A robot vacuum cleaner's brush roller is a tube, 21 mm across, and needs an end piece that carries it in a ball bearing. Measure from the tube's end face. The bore is 10 mm square with 1 mm corner radii. Four T-slots, which start 6.9 mm from the axis, are open at this end, and the blades and bristle strips in them must not slide out. The bearing, 3 × 10 × 4 mm, sits 4 to 8 mm outside the face; its inner ring is 5.2 mm across. It takes a 3 × 10 mm steel pin, flush with the bearing's outer side. The bearing's cap, 22 mm across, also begins 4 mm outside. The roller turns at 1,100 rpm in a 43 mm housing and loads this end with up to 10 N. Hair creeps toward the bearing. 96,000 a year.

One acetal moulding can close the slots, shield the bearing and hold the pin. A disc 30 mm across and 1.5 mm thick lies on the tube's end. It covers all four slots and stands 4.5 mm beyond the tube all round as a barrier to hair.

Inward, a square spigot is pressed into the bore. Its first 2.8 mm are oversize by 0.08 mm. The rest tapers at 2.5° to its end at 9 mm and is free of the bore from 3.7 mm on, so it starts by hand and then tightens.

Outward, a 5.2 mm nose runs up to the bearing and touches only the inner ring. The pin is pressed 6 mm deep into a 2.95 mm hole whose floor lies 2 mm inside the tube. Driven to that floor, the 10 mm pin ends flush with the bearing without a gauge.

The spigot is cored 7 mm wide from its inner end. That leaves a floor and flat walls of about 1.5 mm, close to the disc's thickness, but about 3 mm at the corners. Round the pin's hole, under the oversize band, the acetal stays at least 3.6 mm thick, over twice the disc, and cools last. So gate the moulding there, on the disc's outer face beside the nose, hold the pressure until that ring has set, and correct the mould until the band measures 10.08 mm across its flats.

The model, in build123d:

```python
"""Idle plug."""

import math
from build123d import *

DRAFT = 0.6  # degrees, on the moulded walls
CORE_BORE, CORE_BORE_R, ROLLER_PIN_D, ROLLER_PIN_L = 10, 1, 3, 10
ROLLER_X0 = -79.5
HOUSING_X0 = -85
CHEEK_T = 2.5


def lean(height):
    """How far a drafted wall leans over that height."""
    return height * math.tan(math.radians(DRAFT))


def oblong(x0, x1, y0, y1, radius=0.0, grow=0.0):
    with BuildSketch() as sketch:
        with Locations(((x0 + x1) / 2, (y0 + y1) / 2)):
            Rectangle(abs(x1 - x0) + 2 * grow, abs(y1 - y0) + 2 * grow)
        if radius:
            fillet(sketch.vertices(), radius)
    return sketch.sketch


def centred(at, length, width, radius=0.0):
    return oblong(at[0] - length / 2, at[0] + length / 2, at[1] - width / 2, at[1] + width / 2, radius)


def slab(sketch, z0, z1):
    """A straight extrusion."""
    return Solid.extrude(Pos(0, 0, z0) * sketch.face(), (0, 0, z1 - z0))


def drafted(sketch, z0, z1, draft=DRAFT):
    """An extrusion that has the sketch's size at z0 and narrows toward z1."""
    solid = Solid.extrude_taper(sketch.face(), (0, 0, abs(z1 - z0)), draft)
    return Pos(0, 0, z0) * (solid if z1 > z0 else solid.mirror(Plane.XY))


def rod(at, diameter, z0, z1):
    return Solid.make_cylinder(diameter / 2, abs(z1 - z0), Plane((at[0], at[1], min(z0, z1))))


def peg(at, diameter, z0, z1, drafts=1):
    """A round boss or core that has its diameter at z0 and narrows toward z1."""
    height = abs(z1 - z0)
    return Solid.make_cone(diameter / 2, diameter / 2 - drafts * lean(height), height, Plane((at[0], at[1], z0), z_dir=(0, 0, z1 - z0)))


def turned(profile, at=(0, 0)):
    """A profile of (radius, z) revolved; a pair of points in it is an arc through the first to the second."""
    with BuildPart() as part:
        with BuildSketch(Plane.XZ):
            with BuildLine():
                here = profile[0]
                for step in [*profile[1:], profile[0]]:
                    if isinstance(step[0], tuple):
                        ThreePointArc(here, *step)
                        here = step[1]
                    else:
                        Line(here, step)
                        here = step
            make_face()
        revolve(axis=Axis.Z)
    return Pos(*at) * part.solid()


def bore(at, diameter, mouth, end, lead=0.3):
    """A straight hole with a lead-in chamfer at its mouth."""
    r, way = diameter / 2, math.copysign(lead, end - mouth)
    return turned([(0, mouth), (r + lead, mouth), (r, mouth + way), (r, end), (0, end)], at)


def cut(*tools):
    add(list(tools), mode=Mode.SUBTRACT)


def roller_plug(way):
    """A hair shield on a square spigot that is pressed into the tube and turns with it."""
    square = centred((0, 0), CORE_BORE + 0.08, CORE_BORE + 0.08, CORE_BORE_R + 0.04)
    return rod((0, 0), 30, 0, -1.5 * way) + slab(square, 0, 2.8 * way) + drafted(square, 2.8 * way, 9 * way, 2.5)


with BuildPart() as plug:
    add([roller_plug(1), rod((0, 0), 5.2, -1.5, -4)])
    floor = HOUSING_X0 - CHEEK_T + ROLLER_PIN_L - ROLLER_X0
    cut(peg((0, 0), 7, 9, floor + 1.5), bore((0, 0), ROLLER_PIN_D - 0.05, -4, floor))  # the bearing's pin is pressed in down to the floor

result = plug.part
```
